- Carries the rotor of a 6,000 rpm servo motor and drives the customer's coupling. 20,000 a year.
- Datum: flange face; minus is ahead of it.
- Coupling: 16 h6 from −40 to −10 mm; keyway 5 × 3 × 25 mm, starting 2 mm from the tip; M4 in the end.
- Lip seal for a 20 mm shaft (h11): lip at −7 mm.
- Front bearing: bore 20 mm, from 0.5 to 14.5 mm, passed on from the front and held both ways.
- Rotor core with end plates: bore 24 mm, from 23.5 to 82.4 mm, pressed on from the rear.
- Rear bearing: bore 15 mm, from 91 to 102 mm, pushed forward with 90 N.
- Encoder hub: 1:10 taper, 10 mm at its small end at 113 mm, 8 mm long, drawn on by M4.
- Loads at the tip: 320 N across, 280 N rearward, 7.2 N m.

Strength is not the limit. The worst section is the undercut at the coupling's shoulder, 15.6 mm thick: 320 N at 30 mm gives 26 MPa, and 32 MPa with the torque and the push. C45 carries that easily, and its seal track can be induction-hardened.

The shaft is turned from bar, its keyway milled and its seats ground between centres, so that all run true to each other.

- **Seal track:** 19.9 mm, still within h11. The 20 mm bearing passes over it without scratching it.
- **Front bearing:** a 28 mm collar behind and a circlip groove in front hold it both ways. Its seat is 0.01 mm tight.
- **Core seat:** 24.05 mm, a press fit against the same collar.
- **Rear:** a 20 mm neck gives the 15 mm bearing its shoulder.

Both ends have an M4 thread with a 60° centre, which also serves for grinding. It is 6.7 mm across, the DIN 332 size for M4, and gives the grinder's centre a band 1.35 mm wide round the 4 mm thread; at 4.6 mm across, the band would be only 0.3 mm wide. The rear end's face, 9.2 mm across, has room for it.

CAD program (FreeCAD, mm):

```python
"""Shaft."""

import FreeCAD as App
import Part
from FreeCAD import Vector
from math import radians, sqrt, tan

PITCH = {2.5: 0.45, 3: 0.5, 4: 0.7, 5: 0.8}
FRONT_BEARING, FRONT_BEARING_X = (20, 47, 14, 28.6), 0.5  # 6204
REAR_BEARING, REAR_BEARING_X = (15, 35, 11, 21.4), 91  # 6202
CIRCLIP_GROOVE = (19, 1.3)
COLLAR_X = FRONT_BEARING_X + FRONT_BEARING[2]
SHEET, SHEETS = 0.35, 154  # the dies count sheets out to the stack's height, within 0.2; drawn without their varnish
STACK_X, STACK = 26, SHEET * SHEETS
CORE_BORE = 24
BALANCE_T = 2.5
SHAFT_D, TIP_X, SHOULDER_X = 16, -40, -10
KEY_W, KEY_H, KEY_L, KEY_START = 5, 3, 25, 2
JOURNAL_FIT, CORE_FIT = 0.01, 0.05  # interference
UNDERCUT_L, UNDERCUT_H = 2, 0.2  # DIN 509 E 0.6 x 0.2 at the shoulder
SEAL_TRACK_D, SEAL_TRACK_X = 19.9, -3.6  # within 20 h11 (DIN 3760); the bearing passes over the seal's track without touching it
COLLAR_D, NECK_D = 28, 20
STUB_D, STUB_X, CONE, CONE_L = 10, 113, 1 / 10, 8  # the encoder's taper, by its small end
CENTRE_DEPTH = 13


def section(points):
    """Half section of a round piece, from (radius, z) corners."""
    return Part.Face(Part.makePolygon([Vector(r, 0, z) for r, z in [*points, points[0]]]))


def turned(half):
    return half.revolve(Vector(0, 0, 0), Vector(0, 0, 1), 360)


def ring(outside, inside, z, height):
    base = Vector(0, 0, z)
    return Part.makeCylinder(outside / 2, height, base).cut(Part.makeCylinder(inside / 2, height, base))


def tapped_hole(d, depth):
    """A blind thread below z = 0, with the point of its drill."""
    core = (d - PITCH[d]) / 2
    return turned(section([(0, 0), (d / 2, 0), (d / 2, 1.5 * PITCH[d] - depth), (core, 1.5 * PITCH[d] - depth), (core, -depth), (0, -depth - core * tan(radians(20)))]))


SHAFT_STEPS = [(SHAFT_D, SHOULDER_X), (FRONT_BEARING[0] + JOURNAL_FIT, COLLAR_X), (COLLAR_D, STACK_X - BALANCE_T), (CORE_BORE + CORE_FIT, STACK_X + STACK + BALANCE_T + 2.1),
               (NECK_D, REAR_BEARING_X), (REAR_BEARING[0] + JOURNAL_FIT, REAR_BEARING_X + REAR_BEARING[2] + 1.5), (STUB_D + CONE * CONE_L, STUB_X)]
SHAFT_ROOT, SHAFT_CHAMFER, SHAFT_LEAD = 0.6, 0.5, 1.2  # root radius; the lead-ins are 0.5 deep and 1.2 long
CENTRE_SINK = 6.7  # DIN 332 for M4; the shaft is ground on the cone outside the thread
SEAL_TRACK = [(SEAL_TRACK_D / 2, SHOULDER_X), (SEAL_TRACK_D / 2, SEAL_TRACK_X), (SHAFT_STEPS[1][0] / 2, SEAL_TRACK_X + SHAFT_LEAD)]
ENCODER_CONE = [(SHAFT_STEPS[-1][0] / 2, STUB_X - CONE_L), (STUB_D / 2, STUB_X)]
UNDERCUT = [(SHAFT_D / 2, SHOULDER_X - UNDERCUT_L), (SHAFT_D / 2 - UNDERCUT_H, SHOULDER_X - UNDERCUT_L + UNDERCUT_H / tan(radians(15)))]
STUB_CHAMFER = 0.8


def shaft_section():
    corners = [(0, TIP_X), (SHAFT_D / 2 - SHAFT_CHAMFER, TIP_X), (SHAFT_D / 2, TIP_X + SHAFT_CHAMFER), *UNDERCUT]
    edges = []

    def draw_lines(points):
        edges.extend(Part.makePolygon([Vector(r, 0, z) for r, z in points]).Edges)

    sag = SHAFT_ROOT * (1 - sqrt(0.5))
    for (d0, x), (d1, _) in zip([(SHAFT_D - 2 * UNDERCUT_H, SHOULDER_X), *SHAFT_STEPS[1:]], SHAFT_STEPS[1:]):
        small, large, way = min(d0, d1) / 2, max(d0, d1) / 2, 1 if d1 > d0 else -1
        root = [(small, x - way * SHAFT_ROOT), (small + sag, x - way * sag), (small + SHAFT_ROOT, x)][::way]
        lead = [(large - SHAFT_CHAMFER, x), (large, x + way * SHAFT_LEAD)][::way]
        if way < 0:
            corners += lead
        draw_lines([*corners, root[0]])
        edges.append(Part.Arc(*[Vector(r, 0, z) for r, z in root]).toShape())
        corners = [root[-1]]
        if way > 0:
            corners += lead
    stub = SHAFT_STEPS[-1][0] / 2
    draw_lines([*corners, (stub, STUB_X - STUB_CHAMFER), (stub - STUB_CHAMFER, STUB_X), (0, STUB_X), (0, TIP_X)])
    return Part.Face(Part.Wire(edges))


def key_slot():
    y, r = SHAFT_D / 2 - KEY_H, KEY_W / 2
    low, high = TIP_X + KEY_START, TIP_X + KEY_START + KEY_L
    a, b = Vector(-r, y, low + r), Vector(r, y, low + r)
    c, d = Vector(r, y, high - r), Vector(-r, y, high - r)
    outline = Part.Wire([
        Part.Arc(a, Vector(0, y, low), b).toShape(),
        Part.LineSegment(b, c).toShape(),
        Part.Arc(c, Vector(0, y, high), d).toShape(),
        Part.LineSegment(d, a).toShape(),
    ])
    return Part.Face(outline).extrude(Vector(0, KEY_H + 1, 0))


shaft = turned(shaft_section())
for ground in (SEAL_TRACK, ENCODER_CONE):
    shaft = shaft.cut(turned(section([*ground, (COLLAR_D, ground[-1][1]), (COLLAR_D, ground[0][1])])))
shaft = shaft.cut(ring(COLLAR_D, CIRCLIP_GROOVE[0], FRONT_BEARING_X - CIRCLIP_GROOVE[1], CIRCLIP_GROOVE[1]))
shaft = shaft.cut(key_slot())

thread = tapped_hole(4, CENTRE_DEPTH)
sink = Part.makeCone(CENTRE_SINK / 2, 0, CENTRE_SINK / 2 / tan(radians(30)), Vector(0, 0, 0), Vector(0, 0, -1))
for place in (App.Placement(Vector(0, 0, TIP_X), App.Rotation(Vector(1, 0, 0), 180)), App.Placement(Vector(0, 0, STUB_X), App.Rotation())):
    for tool in (thread, sink):
        shaft = shaft.cut(tool.transformed(place.toMatrix()))

result = shaft
Part.show(result)
```
